A robot's base stands still while its head turns on it. This part guards the cables that rise through the joint and keeps the joint's grease off them. Heights run upward from the underside of the base's deck.

- Deck: 20 mm thick, with a 55 mm hole and four M5 threads, 10 deep, on a 70 mm circle in its underside. The part is fitted from below, and its joint with the hole must hold grease.
- Under the deck, 92 mm across is free.
- Cables: a bundle 48 mm across, bending away just below the deck.
- From 28 to 105 mm a reducer sleeve of 59 mm bore spins round the part, at up to 1,370 rpm.
- A lip seal for a 55 mm shaft sits at 117 to 125 mm and turns with the head, at up to 260°/s.
- Above the seal the head has a 57 mm hole, which is closed round the cables from 130 mm up.
- 300 a year.

A 48 mm bundle inside a 55 mm seal leaves 3.5 mm a side for wall and clearance. I take a 50 mm bore and a wall of about 2.5 mm, in C45 turned from tube. Plastic that thin would wear under the lip. The seal's track is induction-hardened and the outside ground; the lip rubs at only 4.5 rad/s × 27.5 mm = 0.12 m/s.

The tube ends at 129 mm, 4 mm past the seal and 1 mm short of where the head's hole is closed. It clears the spinning sleeve by 2 mm all round.

An 81 mm flange, 5 thick, takes the four M5 screws from below. An O-ring groove 8 mm above it seals in the deck's hole. It leaves 0.95 mm of wall, which is enough because the tube carries no load there. The lower mouth has a 3 mm chamfer, where the cables bend out.

The model, in FreeCAD:

```python
"""Cable tube."""

import math

import FreeCAD as App
import Part
from FreeCAD import Vector

CLEAR = {3: 3.4, 4: 4.5, 5: 5.5, 6: 6.6, 8: 9, 10: 11}  # ISO 273 medium
LEAD_IN = 0.5
MILLED_FIT = 0.08


def polar(r, degrees):
    return r * math.cos(math.radians(degrees)), r * math.sin(math.radians(degrees))


def circle(count, pcd):
    """A bolt circle; the holes straddle the x axis."""
    return [polar(pcd / 2, 180 / count + 360 * k / count) for k in range(count)]


GROOVE = (2.7, 1.55)
DECK_UNDER = 58
TUBE_D, TUBE_BORE, TUBE_TOP = 55, 50, 187
TUBE_FLANGE_T, TUBE_GROOVE_Z = 5, 8
CABLE_TUBE = [
    (TUBE_BORE, -TUBE_FLANGE_T, 3),
    (81, -TUBE_FLANGE_T, LEAD_IN),
    (81, 0, LEAD_IN),
    (TUBE_D - MILLED_FIT, 0),
    (TUBE_D - MILLED_FIT, TUBE_TOP - DECK_UNDER, 1),
    (TUBE_BORE, TUBE_TOP - DECK_UNDER, 1),
]
TUBE_HOLES = circle(4, 70)


def chamfered(profile):
    """The corners of a closed turned profile whose points are (d, z) or (d, z, chamfer)."""
    points, out = [Vector(p[0] / 2, 0, p[1]) for p in profile], []
    for k, p in enumerate(profile):
        if len(p) > 2:
            for step in (-1, 1):
                way = points[(k + step) % len(points)] - points[k]
                way.normalize()
                out.append(points[k] + way * p[2])
        else:
            out.append(points[k])
    return out


def turned(profile):
    """The solid of a closed profile about z."""
    corners = chamfered(profile)
    face = Part.Face(Part.makePolygon(corners + corners[:1]))
    return face.revolve(Vector(0, 0, 0), Vector(0, 0, 1), 360)


def ring_groove(d, z):
    """An O-ring's groove round a spigot, centred at z."""
    return turned([
        (d - 2 * GROOVE[1], z - GROOVE[0] / 2),
        (d + 1, z - GROOVE[0] / 2),
        (d + 1, z + GROOVE[0] / 2),
        (d - 2 * GROOVE[1], z + GROOVE[0] / 2),
    ])


part = turned(CABLE_TUBE)
part = part.cut(ring_groove(TUBE_D, TUBE_GROOVE_Z))
for x, y in TUBE_HOLES:
    part = part.cut(Part.makeCylinder(CLEAR[5] / 2, TUBE_FLANGE_T + 2, Vector(x, y, -TUBE_FLANGE_T - 1)))

result = part
Part.show(result)
```
